A three-pole 480 V breaker needs the front half of its case. Millimetres; x from the middle, y from the lower end, z from the mounting pan. Poles: x 0, ±50.8.

- Rear half: 152 x 264, ends at z 62, with three rooms 42 wide and grooves 3.4 wide, 5.2 deep in its partitions. Six M5 screws join the halves at x ±25.4, y 22, 160 and 240.
- An 18 shaft at y 108, z 40 lies in notches of the partitions, open to z 62. An 8 shaft lies at y 73, z 62.
- The handle needs an opening 38 wide, y 46 to 151. Its bezel is screwed on at x ±25.4, y 43 and 193, a cable shield at y 253.
- Trip button: 6 diameter, x 50.8, y 87.
- Keys reach the cable screws (8 hexagon, y 248) from the front, and calibration screws (z 76) from the lower end.
- A steel plate lies at z 110.
- Arc gas: 2 MPa, y 166 to 222. Behind it a vent screen, 39.6 wide and 4 thick, stands in each room at y 222 to 226 and leans on ribs.
- A feed blade, 25 x 5, enters each pole through the lower end at z 62. The contact fingers that grip it reach 11.75 to either side of the pole's middle and need guides at y 37 to 41.
- The cable shield's partitions, 3 thick, reach 4 deep into the upper end at x ±25.4.
- 2,000 a year.

Poles must stay sealed from each other while a shaft crosses all three. The cover's partitions therefore carry 3 mm tongues that enter the rear half's grooves. Two larger tongues reach down into the notches over the 18 mm shaft. Flat ends at z 49.1 would leave about 20 mm² open on each side of the round shaft, and hot gas could pass from pole to pole. Their ends are therefore hollowed to a radius of 9.1 mm about the shaft's axis and reach down to z 45; that leaves some 4 mm² a side round the shaft, and 4 mm² of play between each flank and its notch. A fault test must show that no arc passes there.

The face stands at z 107, 3 mm behind the steel plate, with a 4 mm wall. Gas at 2 MPa on three rooms of 42 x 56 mm lifts the cover with 14 kN, shared by the four screws round them. It acts at y 194, nearer the lower two, which hold 4.1 kN each; the upper two hold 3.0 kN each. Clamped at its edges, the face bears a bending stress of about 90 MPa, and such polyester breaks at some 80 to 140 MPa. A recess 0.8 mm deep for the rating label would thin the face to 3.2 mm and raise the stress to 140 MPa, so the label is stuck on the plain face. Even there 90 MPa would break the weaker grades, so I choose one that bears at least 130 MPa. Whether the face itself stands this must be shown by a fault test.

I compression mould it in glass-filled polyester, for its resistance to heat and arcs. Every opening runs toward the face or the joint: the handle's window, the button's guide, 11 mm holes over the cable screws and 4 mm slots in the lower end for the calibration key. So two mould halves are enough. The outside narrows by 1 degree toward the face.

The model, in build123d:

```python
"""Breaker cover."""

from build123d import *

DRAFT = 1
CLEAR = 5.5
CASE_PILOT = 3.5  # for 4.2 tapping screws in polyester
FACE = 107  # the cover's front, from the mounting pan
STRAP_W = 25
STRAP_T = 5
MAIN_W = 152
MAIN_L = 264
PARTING = 62
CEILING = 103
CASE_CORNER = 3
PHASE, CHAMBER, END_WALL = 50.8, 42, 4.5
PHASES = (-PHASE, 0, PHASE)
PARTITIONS = (-PHASE / 2, PHASE / 2)
ARC_WALL = (160, 165)
BAFFLE, BAFFLE_RUNS = (3, 5), ((33, 65), (81, 95), (121, 151), (169, 231))  # tongue and groove in each partition keep the poles' gases apart
CASE_SCREWS = [(x, y) for y in (22, 160, 240) for x in PARTITIONS]  # M5 with nuts: 20 bar in the arc chambers put up to 4.1 kN on each of the four round them
CASE_SEAT = PARTING + 10
CASE_BORE = 9.5
CASE_BOSS = 16
KEY_HOLE = 11  # over each lug's screw
CHUTE_RIB = (7, 4)
JAW_GUIDE, JAW_GUIDE_YS, JAW_GUIDE_LOW = (12.4, 19.5), (37, 41), 55  # ribs of the cover keep the fingers in line
COVER_PILOT_L = 12
LUG_SHIELD_SCREWS = [(x, 253) for x in PARTITIONS]
SHIELD_TONGUE = (3, 4)  # its partitions reach into grooves of the case's
LUG_AT = 248
CHUTE_YS = (166.5, 222)
SCREEN_T = 4
SHAFT_AT, SHAFT = Vector(108, 40), 18
SHAFT_TONGUE_LOW = 45  # where the tongues over the shaft end; lower, their tips would grow too thin
HANDLE_AT = Vector(118, 77)
WINDOW_W, WINDOW_YS = 38, (46, 151)
BEZEL_SCREWS = [(x, y) for x in PARTITIONS for y in (-75, 75)]
TRIP_BAR_AT = Vector(73, PARTING)
TRIP_BAR = 8
KEY_SLOT = (4, 17)
BUTTON_AT = (PHASE, 87)
BUTTON = 6
BUTTON_GUIDE = 85
BUTTON_BOSS = (16, 12, 2)


def span(x0, x1, y0, y1):
    """A rectangle between its edges."""
    with BuildSketch() as patch:
        with Locations(((x0 + x1) / 2, (y0 + y1) / 2)):
            Rectangle(abs(x1 - x0), abs(y1 - y0))
    return patch.sketch


def spots(places, d):
    with BuildSketch() as circles:
        with Locations(*places):
            Circle(d / 2)
    return circles.sketch


def case_block(to):
    """The case's outside from the parting to a height; it narrows all the way from the pan to the face."""
    with BuildPart() as block:
        with BuildSketch(Plane.XY.offset(PARTING)):
            RectangleRounded(MAIN_W, MAIN_L, CASE_CORNER, align=(Align.CENTER, Align.MIN))
        extrude(amount=to - PARTING, taper=DRAFT if to > PARTING else -DRAFT)
    return block.part


def case_half(outside, inside):
    """For each pole a room for its mechanism and an arc chamber, open at the lug, from the parting to a floor; ribs for the vent screens and bosses for the screws."""
    parting, floor, (tongue, reach) = Plane.XY.offset(PARTING), Plane.XY.offset(inside), SHIELD_TONGUE
    with BuildPart() as half:
        add(case_block(outside))
        for x in PHASES:
            for start, end in ((END_WALL, ARC_WALL[0]), (ARC_WALL[1], MAIN_L + 5)):
                extrude(parting * span(x - CHAMBER / 2, x + CHAMBER / 2, start, end), inside - PARTING, taper=DRAFT, mode=Mode.SUBTRACT)
            extrude(parting * span(x - STRAP_W / 2 - 1, x + STRAP_W / 2 + 1, -5, 10), STRAP_T / 2 + 1, both=True, taper=5, mode=Mode.SUBTRACT)  # the blade's way in
        for x in PARTITIONS:  # grooves for the lug shield
            extrude(parting * span(x - tongue / 2 - 0.7, x + tongue / 2 + 0.7, MAIN_L - reach - 0.7, MAIN_L + 5), inside - PARTING, taper=DRAFT / 2, mode=Mode.SUBTRACT)
        with BuildSketch(floor):
            with Locations(*[(x, CHUTE_YS[1] + SCREEN_T + CHUTE_RIB[1] / 2 + 0.1) for x in PHASES]):
                with GridLocations(CHAMBER - 4, 0, 2, 1):
                    Rectangle(*CHUTE_RIB)
        extrude(amount=PARTING - inside, taper=DRAFT / 2)
        extrude(floor * spots(CASE_SCREWS, CASE_BOSS), PARTING - inside, taper=DRAFT)
        extrude(Plane.YZ * spots([TRIP_BAR_AT], TRIP_BAR + 0.2), PHASE, both=True, mode=Mode.SUBTRACT)  # half of the trip bar's journals
    return half.part


def baffles(play):
    """The cover's tongues on the partitions; with play, the base's grooves for them."""
    width, depth = BAFFLE
    with BuildPart() as ribs:
        for x in PARTITIONS:
            for start, end in BAFFLE_RUNS:
                extrude(Plane.XY.offset(PARTING) * span(x - width / 2 - play, x + width / 2 + play, start - play, end + play), -depth - play, taper=DRAFT)
    return ribs.part


def cover_pilots():
    """For the screws of bezel and lug shield."""
    return [(x, HANDLE_AT.X + y) for x, y in BEZEL_SCREWS] + LUG_SHIELD_SCREWS


wall, face, parting, ceiling = FACE - CEILING, *(Plane.XY.offset(z) for z in (FACE, PARTING, CEILING))
with BuildPart() as cover:
    add(case_half(FACE, CEILING))
    fillet(cover.edges().group_by(Axis.Z)[-1], CASE_CORNER / 2)
    add(baffles(0))
    with BuildSketch(parting):  # tongues in the notches over the 18 shaft, hollowed round it to part the poles' gases
        with Locations(*[(x, SHAFT_AT.X) for x in PARTITIONS]):
            Rectangle(PHASE - CHAMBER, SHAFT + 0.5)
    extrude(amount=SHAFT_TONGUE_LOW - PARTING, taper=DRAFT)
    extrude(Plane.YZ * spots([SHAFT_AT], SHAFT + 0.2), PHASE, both=True, mode=Mode.SUBTRACT)
    extrude(ceiling * span(-WINDOW_W / 2, WINDOW_W / 2, *WINDOW_YS), wall, taper=DRAFT, mode=Mode.SUBTRACT)
    for x in PHASES:
        extrude(parting * span(x - KEY_SLOT[0] / 2, x + KEY_SLOT[0] / 2, -5, 10), KEY_SLOT[1], taper=DRAFT, mode=Mode.SUBTRACT)
        for s in (-1, 1):
            for end, low in ((JAW_GUIDE[1], JAW_GUIDE_LOW), (PHASE / 2 - 2, PARTING)):
                extrude(ceiling * span(x + s * JAW_GUIDE[0], x + s * end, *JAW_GUIDE_YS), low - CEILING, taper=DRAFT / 2)
    extrude(face * spots(cover_pilots(), CASE_PILOT), -COVER_PILOT_L, mode=Mode.SUBTRACT)
    extrude(face * spots([(x, LUG_AT) for x in PHASES], KEY_HOLE), -wall, taper=DRAFT, mode=Mode.SUBTRACT)
    with BuildSketch(ceiling):  # guides the trip button
        with Locations(BUTTON_AT):
            RectangleRounded(*BUTTON_BOSS)
    extrude(amount=BUTTON_GUIDE - CEILING, taper=DRAFT)
    extrude(Plane.XY.offset(BUTTON_GUIDE) * spots([BUTTON_AT], BUTTON + 0.6), FACE - BUTTON_GUIDE, taper=DRAFT / 2, mode=Mode.SUBTRACT)
    extrude(face * spots(CASE_SCREWS, CASE_BORE), CASE_SEAT - FACE, taper=DRAFT / 2, mode=Mode.SUBTRACT)
    extrude(parting * spots(CASE_SCREWS, CLEAR), CASE_SEAT - PARTING, mode=Mode.SUBTRACT)

result = cover.part
```
